We need the open shelf of a corner TV cabinet, 10,000 a year. It carries a player of 8 kg, 430 wide and 270 deep, and may sag 3 mm. Cables from the cupboard below must pass up behind it.

Take the middle of the front edge at the upper face as datum, y towards the back.

The side boards' inner faces are at x = ±364. They have 6 mm dowel holes 11 deep at y = 56 and 120, and 4 x 40 screws come through their 16 mm at y = 24 and 152. A rail covers the front edge, with dowel holes at x = 0 and ±280 and bolts at x = ±170 for 15 mm cams centred at y = 34. Two columns stand against the rear at y = 306, from x = ±185 outwards, and 4 x 40 screws come through their 18 mm at x = ±201. All these fixings lie 8 mm below the upper face. Corner backs cross at 45 degrees on |x| + y = 550. The large back's face is at y = 324.

Sag and cams both point to a 16 mm board. As a plain beam in pine, with the grain from side to side, it sags 78 x 728³ / (48 x 9,000 x 104,000) = 0.7 mm, without help from the front rail. The fixings then sit at mid-thickness, and the 12.5 mm cam seats leave 3.5 mm under the upper face. I sink them from below, so the visible face stays whole.

The outline is 728 x 306 mm with both rear corners cut 120 mm at 45 degrees, flush for the corner backs. The straight rear edge bears on the columns and stops 18 mm short of the large back. Between the columns that leaves the slot for cables.

The panel is glued up from staves, cut out on the router and bored in its edges. Dowel holes are 21 mm deep, so 20 mm of each dowel sits in the shelf and 10 mm in its neighbour. Screw pilots are 2.6 mm.

CAD program (CadQuery, mm):

```python
"""Shelf. Stops short of the large back, which leaves a slot for cables from the cupboard.

The origin is the middle of the front edge at the underside, 16 mm below the brief's datum; z points up.
"""

import cadquery as cq

WIDTH = 800
BOARD = 16  # top, sides, shelf and floor are edge-glued from staves, and drawn as one board each
STRIP_T = 18
OVERHANG = 20
COLUMN_X = 185  # inner edge of a rear column
REAR, SHELF_CLIP = 324, 120  # rear edge of the shelf, from the front of the 18 mm rail, and its 45 degree corners
OUTER_X = WIDTH / 2 - OVERHANG
INNER_X = OUTER_X - BOARD
CAM_D = 15
CAM_DEPTH = 12.5
CAM_BOLT_L = 34
CAM_BOLT_HOLE = 8
DOWEL_D, DOWEL_L, DOWEL_FACE, DOWEL_ROOM = 6, 30, 10, 1  # DOWEL_FACE: length in the face of a board
CARCASS_SCREW = (4, 40)
PILOT, PILOT_ROOM = {3: 2, 3.5: 2.3, 4: 2.6}, 0.5
SIDE_DOWEL_Y, SIDE_SCREW_Y = (74, 138), (42, 170)  # from the front of the rail too
RAIL_FIXING_X, RAIL_CAM_X = (-280, 0, 280), 170
COLUMN_FIXING_X = COLUMN_X + 16


def clipped(half_width, depth, clip):
    """A plan with its front edge on y = 0 and both rear corners cut at 45 degrees, anticlockwise."""
    right = [(half_width, 0), (half_width, depth - clip), (half_width - clip, depth)]
    return right + [(-x, y) for x, y in reversed(right)]


SHELF_PLAN = clipped(INNER_X, REAR - STRIP_T, SHELF_CLIP)
DOWEL_DEPTH = DOWEL_L - DOWEL_FACE + DOWEL_ROOM
SCREW_D, SCREW_L = CARCASS_SCREW
MIDDLE = (0, 0, BOARD / 2)

# dowel holes and screw pilots in the right end
end_holes = (
    cq.Workplane("YZ", origin=(INNER_X, 0, BOARD / 2))
    .pushPoints([(y - STRIP_T, 0) for y in SIDE_DOWEL_Y])
    .circle(DOWEL_D / 2)
    .extrude(-DOWEL_DEPTH)
    .pushPoints([(y - STRIP_T, 0) for y in SIDE_SCREW_Y])
    .circle(PILOT[SCREW_D] / 2)
    .extrude(-(SCREW_L - BOARD + PILOT_ROOM))
)

# cam bores, open to the underside
cam_bores = (
    cq.Workplane("XY")
    .pushPoints([(-RAIL_CAM_X, CAM_BOLT_L), (RAIL_CAM_X, CAM_BOLT_L)])
    .circle(CAM_D / 2)
    .extrude(CAM_DEPTH)
)

shelf = (
    cq.Workplane("XY")
    .polyline(SHELF_PLAN)
    .close()
    .extrude(BOARD)
    # front edge: dowels and cam bolts
    .faces("<Y")
    .workplane(origin=MIDDLE)
    .pushPoints([(x, 0) for x in RAIL_FIXING_X])
    .hole(DOWEL_D, DOWEL_DEPTH)
    .faces("<Y")
    .workplane(origin=MIDDLE)
    .pushPoints([(-RAIL_CAM_X, 0), (RAIL_CAM_X, 0)])
    .hole(CAM_BOLT_HOLE, CAM_BOLT_L - CAM_BOLT_HOLE / 2)
    # rear edge: pilots for the column screws
    .faces(">Y")
    .workplane(origin=MIDDLE)
    .pushPoints([(-COLUMN_FIXING_X, 0), (COLUMN_FIXING_X, 0)])
    .hole(PILOT[SCREW_D], SCREW_L - STRIP_T + PILOT_ROOM)
    .cut(cam_bores)
    .cut(end_holes)
    .cut(end_holes.mirror("YZ"))
)

result = shelf
```
